Inside each track of a pool robot, an upright holds the inner end of the track's tension roller. Heights are from the axle line; lengths from the middle between the axles.
- It is clamped between two pairs of stand-offs at height 0, 16 mm to each side. An M6 stud, 14 mm long, passes through it into a thread 12 mm deep.
- The roller turns on a fixed sleeve. An M6 coach bolt with a 6.2 mm square neck and a 16 mm head clamps the sleeve's end, 10.85 mm across with a 7.2 mm hole, against the upright's outer face. The bolt works at 35.8 high, and must move between 27.1 and 63.1 to tighten or free the track.
- The track pushes this end of the bolt up with about 50 N.
- There are 9 mm between the stand-offs' ends and the moving track.
- A sliding collar, 26 mm across, its axis 29.1 high, cuts into the upright's plane from 25 mm behind the middle rearward.
- Chlorinated water, knocks. 300 a year.

This is a flat piece with two holes and a slot, so it is routed from sheet. Polycarbonate takes knocks and doesn't corrode against stainless. At 6 mm it leaves 3 mm to the track, and the stud still gets 8 mm of thread.

The shape is an upside-down T. The foot is 62 mm long and 30 high, centred on the stand-offs. Its top is 15 mm above the axle line, and the collar's underside is at 16.1, so the collar slides over it.

The stem is 30 mm wide, which keeps it 10 mm ahead of the collar, and ends 73.1 mm up. Its slot is 6.6 mm wide: the bolt slides, but its square neck can't turn, so the nut is worked from outside alone. On each side 11.7 mm of sheet remains, and the bolt's head bears on 4.7 mm of it. The roller's 50 N lies in the plane of the sheet and hardly loads it. But it runs along the slot, so only the nut's clamp holds the roller down. At a friction of 0.15 on both faces that takes 170 N, or 7 MPa on the 24 mm² of sheet under the sleeve's end. The sheet yields there at about 1.5 kN, so the lock nut is tightened by only 0.6 N m beyond its running torque, which clamps with about 500 N.

The slot's ends are round and the bolt's neck is square, so the neck's corners stop the bolt 2 mm before each end centre. With end centres at 27.1 and 63.1 the bolt would move only between 29.1 and 61.1. So the slot runs 3 mm further at each end, with 42 mm between its end centres, and the bolt can move between 26.1 and 64.1; 3.7 mm of sheet remains above the slot.

The part in CadQuery (millimetres):

```python
"""Inner upright."""

import cadquery as cq

CLEAR = {3: 3.4, 4: 4.5, 5: 5.5, 6: 6.6, 10: 10.2}  # clearance holes
WHEEL_R = 65.9
TRACK_T = 5  # the belt's back of 2 and its grey tread of 3
AXLE_Z = WHEEL_R + TRACK_T
TENSION_SLOT = (95, 137)  # end centres, 3 beyond the travel that the bolt needs: its square neck stops 2 before them
TIE_Y = 16
CLEAR_T, RAIL_H, UPRIGHT_W, UPRIGHT_TOP = 6, 30, 30, 144

# A rail with the slotted upright for the tension roller; origin at axle height.
half = TIE_Y + RAIL_H / 2
h, w, top = RAIL_H / 2, UPRIGHT_W / 2, UPRIGHT_TOP - AXLE_Z
right = [(half, -h), (half, h), (w, h), (w, top)]

upright = (
    cq.Workplane("XY")
    .polyline(right + [(-x, y) for x, y in right[::-1]])
    .close()
    .extrude(CLEAR_T)
)
upright = upright.edges("|Z").edges("not <Y").fillet(6)
upright = upright.edges("|Z").edges("<Y").fillet(10)

slot = (
    cq.Workplane("XY")
    .center(0, sum(TENSION_SLOT) / 2 - AXLE_Z)
    .slot2D(TENSION_SLOT[1] - TENSION_SLOT[0] + CLEAR[6], CLEAR[6], 90)
    .extrude(CLEAR_T)
)
holes = (
    cq.Workplane("XY")
    .pushPoints([(-TIE_Y, 0), (TIE_Y, 0)])
    .circle(CLEAR[6] / 2)
    .extrude(CLEAR_T)
)

result = upright.cut(slot).cut(holes)
```
